A battery pack for a satellite has bare metal strips welded across its cells, at up to 33 V. One sheet at each end must keep them from what lies beyond: an aluminium floor at the lower end, a circuit board at the upper.

Measured from the pack's axis:
- Four M3 screws pass at x ±38.5, y ±38.5. There the sheet is clamped against pillars 6.6 mm across, and must not creep loose.
- The strips lie 0.7 mm from the sheet. At the lower end they reach to y −33.6.
- At the upper end two leads, 1.5 mm thick, leave the strips' solder tabs at x ±19.4, y −35.8 and go straight up to the board.

Room: 85 mm square, 1.5 mm thick. Vacuum, 20 g at launch. Eight sheets a year.

The sheet carries the screws' clamping force as well as insulating, so it is a hard laminate and not a soft film. Phenolic laminate is cut to shape by laser without any tool.

Each sheet is 84 mm square, with 3 mm corner radii, and 1 mm thick. Four 3.4 mm holes pass the M3 screws, and the full pillar face round each hole bears on the sheet. In the upper sheet two 6 mm holes pass the leads with room for their solder joints.

Only the upper end needs the lead holes, and the lower sheet has none. At the lower end each hole would bare 0.8 mm of a strip's edge. There only 1.7 mm of open gap to the floor would do the insulating: 0.7 mm to the sheet and the sheet's own millimetre. That holds off 33 V, but a single metal chip adrift in orbit can bridge it and short the strip to the floor. So four sheets a year are cut with the 6 mm holes and four without. The program builds the lower sheet, or the upper one when UPPER is set to True. A swap shows at once, as the leads cannot pass a sheet without holes.

The part in build123d (millimetres):

```python
"""Battery insulator, lower or upper."""

from build123d import *

CLEAR = {2: 2.4, 2.5: 2.9, 3: 3.4, 4: 4.5, 5: 5.5}


def square(xs, ys):
    return [(x, y) for x in xs for y in ys]


def both(*values):
    return [s * v for v in values for s in (-1, 1)]


LEAD_HOLE = 6
BATTERY_SIDE = 84
BATTERY_HOLES = square(both(38.5), both(38.5))
CELL_PITCH = 19.4
INSULATOR_T = 1
BATTERY_TAPS = square(both(CELL_PITCH), [-2 * CELL_PITCH + 3])
UPPER = False  # True for the upper sheet, which alone has the lead holes
FLIP = Rot(180, 0, 0)
DOWN = (Align.CENTER, Align.CENTER, Align.MAX)


def on(place, points, z=0, under=False):
    """Places at the points of a face, z above it; under: they look the other way."""
    return [place * Pos(x, y, z) * (FLIP if under else Pos()) for x, y in points]


def level(points, z=0, under=False):
    return on(Pos(), points, z, under)


def bore(places, *steps):
    """Holes that go down from the places: a diameter and a depth for each step."""
    with Locations(*places):
        for d, deep in steps:
            Cylinder(d / 2, deep, align=DOWN, mode=Mode.SUBTRACT)


def slab(wide, long, corner, z0, z1, at=((0, 0),), mode=Mode.ADD):
    with BuildSketch(Plane.XY.offset(z0), mode=Mode.PRIVATE) as outline:
        with Locations(*at):
            RectangleRounded(wide, long, corner) if corner else Rectangle(wide, long)
    extrude(outline.sketch, amount=z1 - z0, mode=mode)


with BuildPart() as sheet:
    slab(BATTERY_SIDE, BATTERY_SIDE, 3, 0, INSULATOR_T)
    bore(level(BATTERY_HOLES, INSULATOR_T), (CLEAR[3], INSULATOR_T))
    if UPPER:  # in the lower sheet they would bare the strips to the floor
        bore(level(BATTERY_TAPS, INSULATOR_T), (LEAD_HOLE, INSULATOR_T))

result = sheet.part
```
